Two brush halves of a hull-cleaning robot turn at about 300 rpm on one fixed axle, in sea water and grit. The axle passes through an 8.1 mm eye at the robot's centre, the brushes' 8.2 mm plastic bores, and an 8.15 mm hole in each plastic side cover; outside each cover, 200 mm from the centre, lies the seat for the washer of an M5 x 12 screw that holds cover and axle together. A jammed brush takes about 125 N of belt pull, which reaches the axle 19 mm inside each cover's support, where the pulley's drafted bore is narrowest, and to change the brush a dealer must be able to draw the axle out sideways through one cover; 500 a year.

The axle has to slide out through an 8.15 mm hole, so it is a plain 8 mm rod with no shoulder or groove. Stainless 316 stands the sea water, and passivating cleans the surface after cutting.

Both ends are drilled and tapped M5, 13 mm deep, which leaves room beyond the tip of a 12 mm screw. A 0.5 mm chamfer leads the rod through eye and bores.

The length is 399.8 mm against 400 mm between the washer seats. Each end therefore lies 0.1 mm below its seat: the washer first grips the plastic cover, then stops on steel, and the screw cannot crush the cover.

Where the pulley bears, 125 N x 19 mm on an 8 mm section gives 47 MPa, which is low for 316. The tapped part lies nearer the support and sees less bending.

CAD program (build123d, mm):

```python
"""Brush axle. Ends just under the washers' seats, so that its screws cannot crush the covers.
z runs along the axle from one end; the robot's centre is at z = 199.9."""

from build123d import *

BRUSH_AXLE_D = 8
THROUGH_END = 199.9
BOTTOM = (Align.CENTER, Align.CENTER, Align.MIN)
THREAD_DEEP = 13
d = BRUSH_AXLE_D
long = 2 * THROUGH_END

with BuildPart() as rod:
    Cylinder(d / 2, long, align=BOTTOM)
    chamfer(rod.edges().filter_by(GeomType.CIRCLE), 0.5)
    with Locations((0, 0, 0), (0, 0, long)):
        Cylinder(2.5, 2 * THREAD_DEEP, mode=Mode.SUBTRACT)

result = rod.part
```
